Each idle rear wheel of a tugger turns on its own fixed axle, held from the inboard side only. 400 axles a year. Distances in mm from the wheel's middle.

- Two 6204 bearings, 20 bore, from 5 to 19 on each side, with a loose spacer between them. Their inner rings are 28.6 across.
- Inboard, a 10 spacer, then a bracket from 29 to 64 with a reamed 20 bore.
- A disc on the bracket's inboard face, with an M8 screw, is to pull the whole stack together.
- Outboard, the vehicle's side wall is at 25.
- Worst load: 730 N, the whole rear load on one wheel while the train snatches, with 400 N sideways at the tread, 50 from the axis.
- Bearings are changed by hand, in a dusty hall.

One screw should clamp everything, so the axle is a headed pin: a head outside, a thread inside, and bearings, spacers and bracket squeezed between. I turn it from 42CrMo4 bar.

The shank is 19.98 mm, so bearings and bracket slide on without a press. At the bracket's face 730 x 29 and 400 x 50 add up to 41 Nm. On a 20 mm round that is 52 MPa, far below what this steel bears, so the bearing's bore sets the diameter and not strength.

The head is 27 mm across, smaller than the 28.6 mm inner ring, so it never touches the seal or the turning outer ring. At 3 mm thick it ends at 22, 3 mm short of the side wall.

The shank stops at 63, 1 mm inside the bracket's face. The M8 screw, in 15 mm of thread, therefore pulls the disc against the bracket and not against the axle's own end.

With a round, smooth head the axle can't be held for a bearing change, for its shank is free to turn in the bracket. The screw sits in threadlocker, so once the clamp lets go it turns such an axle with it and doesn't come out. The head's outer face therefore has a hexagon socket, 8 mm across flats and 8 mm deep, for a key that holds the axle. It ends at 14, far from the bracket's face, where the axle bends most. The side wall leaves no room for that key, nor for drawing the axle out, so the bracket comes off the vehicle with its wheel first.

The part in FreeCAD (millimetres):

```python
"""Stub axle. z = 0 is the wheel's middle."""

import math

import FreeCAD as App
import Part
from FreeCAD import Vector

AXLE_D = 20
BEARING_W = 14
SPACER = 10
REAR_TRACK = 340
BRACKET = (35, 70)
HEAD_SOCKET = (8, 8)  # hexagon: across flats, depth
BRACKET_X = REAR_TRACK / 2 - SPACER / 2 - BEARING_W - SPACER - BRACKET[0] / 2
PITCH = {3: 0.5, 4: 0.7, 5: 0.8, 6: 1, 8: 1.25, 12: 1}
DOWN = Vector(0, 0, -1)


def turned(*corners):
    """The half section of a round piece through corners (diameter, z), or (diameter, z, chamfer)."""
    points, out = [Vector(c[0] / 2, 0, c[1]) for c in corners], []
    for k, (p, corner) in enumerate(zip(points, corners)):
        near = (points[k - 1], points[(k + 1) % len(points)])
        out += [p + (q - p).normalize() * corner[2] for q in near] if len(corner) == 3 else [p]
    return Part.Face(Part.makePolygon(out + out[:1]))


def blind_thread(way, spot, d, depth):
    """A tapped hole with its tap drill run on by three pitches."""
    hole = Part.makeCylinder(d / 2, depth, spot, way * -1)
    drill = Part.makeCylinder(round(d - PITCH[d] + 0.01, 1) / 2, depth + 3 * PITCH[d], spot, way * -1)
    return [hole, drill]


head, d = SPACER / 2 + BEARING_W, AXLE_D - 0.02
end = BRACKET_X - BRACKET[0] / 2 + 1 - REAR_TRACK / 2
profile = turned((0, end), (d, end, 1), (d, head), (27, head), (27, head + 3, 0.5), (0, head + 3))
part = profile.revolve(Vector(0, 0, 0), Vector(0, 0, 1), 360)
for tool in blind_thread(DOWN, Vector(0, 0, end), 8, 15):
    part = part.cut(tool)

# a key holds the axle here while its screw is undone
radius = HEAD_SOCKET[0] / 2 / math.cos(math.radians(30))
corners = [
    Vector(radius * math.cos(math.radians(60 * k)), radius * math.sin(math.radians(60 * k)), head + 3)
    for k in range(6)
]
socket = Part.Face(Part.makePolygon(corners + corners[:1])).extrude(DOWN * HEAD_SOCKET[1])
part = part.cut(socket)

result = part
Part.show(result)
```
